This part hangs a gripper and its sensors on the end of a robot's forearm. Datum: the wrist pivot; x forward, y across, z up, in mm.
- Forearm end: 15.4 wide, centred, rounded to radius 8, bore 6. More than 11 from the pivot, the forearm is 2 thicker on the -y side. It comes from behind and swings from 35° below to 68° above the line straight back.
- Pivot: an M4 screw with a locknut, through a brass sleeve of 5.9 outside, 27 long, from y = -11 to 16.
- A levelling rod sets the hand's angle. Its sleeve, 5.9 across, sits 19 from the pivot, 75° above x, with its collar on a face at y = 19. Force up to 12 N.
- The hand is bolted on at x = 33.5 by two M3 screws at y = ±7, z = 11. It weighs 180 g loaded and turns about the pivot with 0.14 N m.
- A sensor board lies below z = -10.5.
- The leads of camera and gripper come up from below on the +y side and pass the wrist ahead of x = 15.
- Two a year.

The hand's moment enters at the front face and leaves through the rod, which sits on one side only. The shape has to carry it across without twisting. I print it solid in PETG, standing on its shelf.

Two ears, each 6 mm thick, leave a 16 mm fork for the forearm, 0.3 mm free on each side. The fork is open behind, above and below, so the whole swing is clear. The near ear, with its radius of 9.5 mm, ends 1.5 mm short of the forearm's thicker part. Ahead of the fork, a shelf 5.5 mm thick runs forward below the pivot's level to a 4.5 mm face plate, with a gusset in the corner. Its underside is at -9.5, above the sensor board.

The lever for the rod is 5 mm thick and lies outside the far ear. Its front sweeps down in a 15 mm radius as far as x = 15, and drops straight from there, short of the leads. A web with the same sweep fills the corner between that ear and the shelf. The moment so passes straight from shelf to lever.

The screw's head sinks into the near ear and the nut into a hexagon on the far side. Both bear on the brass sleeve, so the plastic is not squeezed.

The part in CadQuery (millimetres):

```python
"""Wrist."""

import math
import cadquery as cq

CLEAR = {1.6: 1.8, 2.5: 2.9, 3: 3.4, 4: 4.5}  # clearance holes, ISO 273
NUT = {2: (4, 1.6, 2.2), 3: (5.5, 2.4, 4), 4: (7, 3.2, 5)}  # ISO 10511: across flats, hexagon, whole height
WRIST_ANGLE = -11
LEVER_L = 19
LEVER_ANGLE = 64
FORK_HALF = 8
ROD_T = 5
EYE_R = 6.5
SEAT_D = 5.85
FORK_LEAD_IN = 0.8
ROCKER_Y = 14  # near face of the lever
EAR_R, EAR_Y, SHELF_FROM, SHELF_TOP, GUSSET_T = 9.5, 14, 10, -4, 5
FACE_X, FACE_T, FACE_TOP = 33.5, 4.5, 22
LEVER_BLEND = 15  # radius of the sweep that lever and web share, from the eye down to the shelf
LEVER_FOOT = 15  # so far forward the lever stands beside the shelf, short of the leads
LEVER_W = 9
WRIST_BOLT_Y, WRIST_NUT_Y = -11, 16
GRIPPER_SCREWS = [(-7, 11), (7, 11)]


def polar(r, angle, center=(0, 0)):
    return center[0] + r * math.cos(math.radians(angle)), center[1] + r * math.sin(math.radians(angle))


def side(y):
    """A workplane at y, with x forward and z up; a negative amount extrudes toward +y."""
    return cq.Workplane("XZ", origin=(0, y, 0))


arm_angle = LEVER_ANGLE - WRIST_ANGLE
LEVER = polar(LEVER_L, arm_angle)

far, eye_r, blend_z = ROCKER_Y + ROD_T, EYE_R + 1, SHELF_TOP + LEVER_BLEND
blend_x = LEVER[0] + math.sqrt((eye_r + LEVER_BLEND) ** 2 - (LEVER[1] - blend_z) ** 2)

# ears, shelf and face
shelf = (
    side(-EAR_Y)
    .polyline([
        (0, -EAR_R),
        (FACE_X, -EAR_R),
        (FACE_X, FACE_TOP),
        (FACE_X - FACE_T, FACE_TOP),
        (FACE_X - FACE_T, SHELF_TOP),
        (0, SHELF_TOP),
    ])
    .close()
    .extrude(-2 * EAR_Y)
)
ear_corner = (math.sqrt(EAR_R**2 - SHELF_TOP**2), 0, SHELF_TOP)
wrist = (
    side(-EAR_Y)
    .circle(EAR_R)
    .extrude(-2 * EAR_Y)
    .union(shelf)
    .edges(cq.selectors.NearestToPointSelector(ear_corner))
    .fillet(1.5)
)

# web that carries the hand's moment from the shelf into the far ear
web_x = blend_x - math.sqrt(LEVER_BLEND**2 - (blend_z - EAR_R) ** 2)
web = (
    side(EAR_Y)
    .moveTo(0, -EAR_R)
    .lineTo(blend_x, -EAR_R)
    .lineTo(blend_x, SHELF_TOP)
    .threePointArc(polar(LEVER_BLEND, 225, (blend_x, blend_z)), (web_x, EAR_R))
    .lineTo(0, EAR_R)
    .close()
    .extrude(EAR_Y - FORK_HALF)
)

# lever for the levelling rod
foot_z = blend_z - math.sqrt(LEVER_BLEND**2 - (blend_x - LEVER_FOOT) ** 2)
share = eye_r / (eye_r + LEVER_BLEND)
eye_start = (LEVER[0] + share * (blend_x - LEVER[0]), LEVER[1] + share * (blend_z - LEVER[1]))
eye_end = polar(eye_r, arm_angle + 180 - math.degrees(math.asin(LEVER_W / 2 / eye_r)), LEVER)
ear_start = polar(EAR_R, arm_angle + math.degrees(math.asin(LEVER_W / 2 / EAR_R)))
lever = (
    side(ROCKER_Y)
    .moveTo(0, -EAR_R)
    .lineTo(LEVER_FOOT, -EAR_R)
    .lineTo(LEVER_FOOT, foot_z)
    .threePointArc((blend_x - LEVER_BLEND, blend_z), eye_start)
    .threePointArc(polar(LEVER_L + eye_r, arm_angle), eye_end)
    .lineTo(*ear_start)
    .threePointArc((-EAR_R, 0), (0, -EAR_R))
    .close()
    .moveTo(*LEVER)
    .circle(SEAT_D / 2)
    .extrude(-ROD_T)
)
wrist = wrist.union(web).union(lever)

# fork, with a lead-in at its mouth
mouth = FORK_HALF + FORK_LEAD_IN
lead_l = 3 * FORK_LEAD_IN
throat = mouth - lead_l / math.tan(math.radians(70))
lead_in = (
    cq.Workplane("XY")
    .polyline([
        (-EAR_R, -mouth),
        (-EAR_R + lead_l, -throat),
        (-EAR_R + lead_l, throat),
        (-EAR_R, mouth),
    ])
    .close()
    .extrude(1.5 * EAR_R, both=True)
)
wrist = wrist.cut(cq.Workplane("XY").box(2 * SHELF_FROM, 2 * FORK_HALF, 3 * EAR_R)).cut(lead_in)

gusset = (
    cq.Workplane("XZ")
    .polyline([
        (SHELF_FROM + 4, SHELF_TOP),
        (FACE_X - FACE_T, SHELF_TOP),
        (FACE_X - FACE_T, SHELF_TOP + 14),
    ])
    .close()
    .extrude(GUSSET_T / 2, both=True)
)
wrist = wrist.union(gusset)

wrist = wrist.copyWorkplane(side(-EAR_Y)).cboreHole(SEAT_D, 8, EAR_Y + WRIST_BOLT_Y)

# the nut's pocket
nut_d = 2 * (NUT[4][0] / 2 + 0.2) / math.cos(math.pi / 6)
wrist = wrist.cut(side(far).polygon(6, nut_d).extrude(far - WRIST_NUT_Y))

wrist = (
    wrist.copyWorkplane(cq.Workplane("YZ", origin=(FACE_X, 0, 0)))
    .pushPoints(GRIPPER_SCREWS)
    .hole(CLEAR[3], FACE_T)
)

result = wrist
```
